An infrared lamp shines from the top edge of a toy remote. It needs a cover that lets the beam out and keeps fingers away. Heights are from the ledge inside the remote.

- Lamp: 3 mm across, tip 0.1 mm below the ledge, 940 nm, shining up.
- Ledge: flat, with a 6.8 mm hole on the lamp's axis. Side walls rise from it, 9.4 mm apart, with the axis midway.
- Top wall: underside about 1.7 mm up, outside 3.8 mm up, with a 6.8 mm hole.
- The housing splits through this axis, so the cover can be laid in before it closes.
- It must stand a little proud, so that the beam spreads. It is then the first thing to hit the floor when the 90 g remote falls from 850 mm.
- It must be impossible to push in or pull out.
- 100,000 a year.

Since this piece takes the first blow, I make it of polycarbonate, with a dark dye that must pass 940 nm. The blow is 0.09 × 9.81 × 0.85 = 0.75 J.

A flange 9 mm across and 1.2 mm thick lies between ledge and top wall. It overlaps each 6.8 mm hole by 1.1 mm all round, so the closed housing holds the window both ways. Cement only keeps it still.

The body is 6.6 mm across and ends about 0.9 mm above the wall, with a rounded edge. The end is 1.4 mm thick and the sides about 1.2 mm. The hollow is about 4 mm wide and open toward the lamp.

The piece is round about its axis, so it fits at any angle. It is injection moulded and parted at the flange, where the gate is hidden. The flange has 0.2 mm to each side wall, so the gate's stub is trimmed shorter than that.

The model, in build123d:

```python
"""Emitter window. Its flange is shut in on the remote's seam, between the top wall and the ledge.
z = 0 is the flange's upper face, 1.3 mm above the ledge."""

import math
from build123d import *

EMITTER_D = 6.6
EMITTER_FLANGE = 1.2


def outline(points, grow=0.0):
    """A face through corners (u, v) or (u, v, radius), grown all round."""
    if sum(a[0] * b[1] - a[1] * b[0] for a, b in zip(points, [*points[1:], points[0]])) < 0:
        points = points[::-1]
    corners = []
    for k, p in enumerate(points):
        at = Vector(*p[:2])
        a, b = (at - Vector(*points[k - 1][:2])).normalized(), (Vector(*points[(k + 1) % len(points)][:2]) - at).normalized()
        turn = math.atan2(a.cross(b).Z, a.dot(b))
        out = Vector(a.Y + b.Y, -a.X - b.X).normalized()
        at += out * (grow / math.cos(turn / 2))
        r = max(p[2] + math.copysign(1, turn) * grow, 0) if len(p) > 2 else 0
        reach = r * math.tan(abs(turn) / 2)
        corners.append((at - a * reach, at - out * math.copysign(r / math.cos(turn / 2) - r, turn), at + b * reach) if r else (at,))
    edges = []
    for before, corner in zip([corners[-1], *corners], corners):
        edges.append(Edge.make_line(before[-1], corner[0]))
        if len(corner) > 1:
            edges.append(Edge.make_three_point_arc(*corner))
    return Face(Wire(edges))


def turned(profile, grow=0.0, start=-90, angle=360):
    """Corners (r, z) or (r, z, radius) revolved about Z."""
    return Solid.revolve(Plane.XZ * outline(profile, grow), angle, Axis.Z).rotate(Axis.Z, start)


def revolved(profile):
    with BuildPart() as part:
        add(turned(profile))
    return part.part


r, f = EMITTER_D / 2, EMITTER_FLANGE

result = revolved([(r - 1.2, -f), (r + f, -f), (r + f, 0), (r, 0), (r - 0.05, 3.4, 1.5), (0, 3.4), (0, 2), (r - 1.3, 2, 0.5)])
```
